- **Job:** top cover of a toy quadcopter. It hides the flight board, carries the brand's print and works the power switch. It goes on near the end of the line, without tools, and one way round only.
- **Datum:** craft centre, +x forward, z = 0 on the frame's top face.
- **Openings to cover:** out to 21.55 on both axes, bounded by arcs of radius 44.75 about the rotor axes at (±42.8, ±42.8).
- **Catches:** walls at x = +22.75 and -22.75, lower edges at z -6.4. The slots there are 5.9 wide in front and 4.3 at the rear.
- **Switch:** key top at (-7.5, 0, -1.9), travel 0.15.
- **Room:** an antenna wire lies at up to z 3.3. Blades sweep 34.5 about each rotor axis. The craft's height limit is at z 14.
- **Loads:** a child's thumb, and 1.5 m falls.
- **Number:** 200,000 a year.

Print, snap hooks and a springing button point to ABS, moulded with a 0.9 mm wall. The shell is 7 mm high. Its four hollow flanks follow the rotor circles at 43.7 mm, clear of the blades, and its top is flat for the print.

The button is a tongue cut free by a 0.5 mm slit, so it adds no piece. A stem hangs to 0.2 mm above the switch. With the switch's own travel it moves 0.35 mm, 5.4 mm from the neck's middle. That turns the neck by 0.065 rad over its free 2.4 mm, a mean strain of 0.45 x 0.065 / 2.4 = 1.2%. Its life is to be tested.

Two hooks reach 6.6 mm down to the catches. Passing them bends a hook by about 0.67 mm: 1.5 x 0.9 x 0.67 / 6.6² = 2%, acceptable for a rare snap. The front hook is 5.6 wide and the rear one 4, so the front hook can't enter the rear slot.

The model, in CadQuery:

```python
"""Canopy. Here z = 0 is the ground under the craft's feet; the frame's top face, the brief's z = 0, is at Z_CROWN."""

import math
import cadquery as cq

ROTOR = 42.8  # rotor axes from the centre, in x and in y
ABS_WALL = 0.9
DRAFT = 1
LEAN = math.tan(math.radians(DRAFT))
LEAD_IN = 0.3
Z_CROWN = 36
Z_TOP = 43
CANOPY = ((Z_CROWN, 43.7, 22.6), (38.6, 43.85, 22.45), (Z_TOP, 47.1, 16.8))
CANOPY_TIP = CANOPY[0][2]
BUTTON_X, BUTTON_R, BUTTON_NECK, BUTTON_ROOT, BUTTON_SLIT, BUTTON_DISH = -8.8, 3.6, 4.2, -14.1, 0.5, 0.2
SWITCH_X, STEM_D = -7.5, 1.8
HOOKS = ((0, 5.6), (180, 4))  # (heading, width): the wider front hook lets the canopy go on one way only
BARB, Z_CATCH, BARB_H, CATCH_PLAY = 0.65, 29.6, 1.8, 0.2
BOARD_T = 0.8
Z_BOARD = 30.8
Z_BOARD_TOP = Z_BOARD + BOARD_T
SWITCH_H = 2.5
STEM_GAP = 0.2


def level(z):
    return cq.Workplane("XY", origin=(0, 0, z))


def turned_body(profile):
    """A body of revolution about Z from (radius, z) corners."""
    return cq.Workplane("XZ").polyline(profile).close().revolve(360, (0, 0, 0), (0, 1, 0))


def post(d, z_root, z_tip):
    """A round boss that narrows by the draft from its root to d at its tip."""
    return turned_body([(0, z_root), (d / 2 + abs(z_tip - z_root) * LEAN, z_root), (d / 2, z_tip), (0, z_tip)])


def canopy_body(inset):
    """Skirt, eight facets and a flat top, as a full body."""
    tips = offset_levels([(tip, z) for z, _, tip in CANOPY], inset)
    flanks = offset_levels([(-r, z) for z, r, _ in CANOPY], inset)
    squares = [level(z).rect(2 * tip, 2 * tip).val() for tip, z in tips]
    body = cq.Workplane(obj=cq.Solid.makeLoft(squares, True))
    flank = turned_body([(0, Z_CROWN), *[(-r, z) for r, z in flanks], (0, Z_TOP - inset)])
    for x in (-ROTOR, ROTOR):
        for y in (-ROTOR, ROTOR):
            body = body.cut(flank.translate((x, y, 0)))
    return body


def offset_levels(corners, inset):
    """Three corners (reach, z) of a skirt and its facet, moved inward by inset."""
    (a, za), (b, zb), (c, zc) = corners
    skirt, facet = (a - b) / (zb - za), (b - c) / (zc - zb)
    shift = inset * math.hypot(1, facet)
    rise = (inset - shift) / (facet - skirt)
    return [(a - inset, za), (b - inset - rise * skirt, zb + rise), (c - shift + inset * facet, zc - inset)]


def button_outline(grow):
    return (
        cq.Sketch()
        .push([(BUTTON_X, 0)])
        .circle(BUTTON_R + grow)
        .reset()
        .push([((BUTTON_X + BUTTON_ROOT) / 2, 0)])
        .rect(BUTTON_X - BUTTON_ROOT, BUTTON_NECK + 2 * grow)
        .reset()
        .clean()
        .vertices(">>X[1]")
        .fillet(1.5 - grow)
        .reset()
    )


Z_STEM = Z_BOARD_TOP + SWITCH_H + STEM_GAP
Z_BARB = Z_CATCH - CATCH_PLAY


def canopy_hook(width):
    out = CANOPY_TIP + (Z_CROWN - Z_BARB) * 1.5 * LEAN
    inside, z_tip = CANOPY_TIP - ABS_WALL, Z_BARB - BARB_H
    hook = (
        cq.Workplane("XZ")
        .polyline([(inside, Z_CROWN), (inside + (Z_CROWN - z_tip) * LEAN, z_tip), (out - 0.1, z_tip), (out + BARB, Z_BARB - LEAD_IN),
                   (out + BARB, Z_BARB), (out, Z_BARB), (CANOPY_TIP, Z_CROWN)])
        .close()
        .extrude(width, both=True)
    )
    return hook.intersect(level(Z_CROWN).rect(4 * CANOPY_TIP, width).extrude(z_tip - Z_CROWN, taper=DRAFT))


canopy = canopy_body(0).cut(canopy_body(ABS_WALL))

# the button: a tongue cut free by a slit, with a rounded face
tongue = level(Z_TOP).placeSketch(button_outline(0)).extrude(-ABS_WALL)
slit = level(Z_TOP).placeSketch(button_outline(BUTTON_SLIT)).extrude(-ABS_WALL).cut(tongue)
rim = BUTTON_R + BUTTON_SLIT / 2
dish = turned_body([(BUTTON_R / 2, Z_TOP), (rim, Z_TOP - BUTTON_DISH), (rim, Z_TOP)])
canopy = canopy.cut(slit).cut(dish.translate((BUTTON_X, 0, 0)))

# its stem reaches down to the switch
canopy = canopy.union(post(STEM_D, Z_TOP - ABS_WALL, Z_STEM).translate((SWITCH_X, 0, 0)))

# snap hooks at the front and rear tips
for angle, width in HOOKS:
    canopy = canopy.union(canopy_hook(width).rotate((0, 0, 0), (0, 0, 1), angle))

result = canopy
```
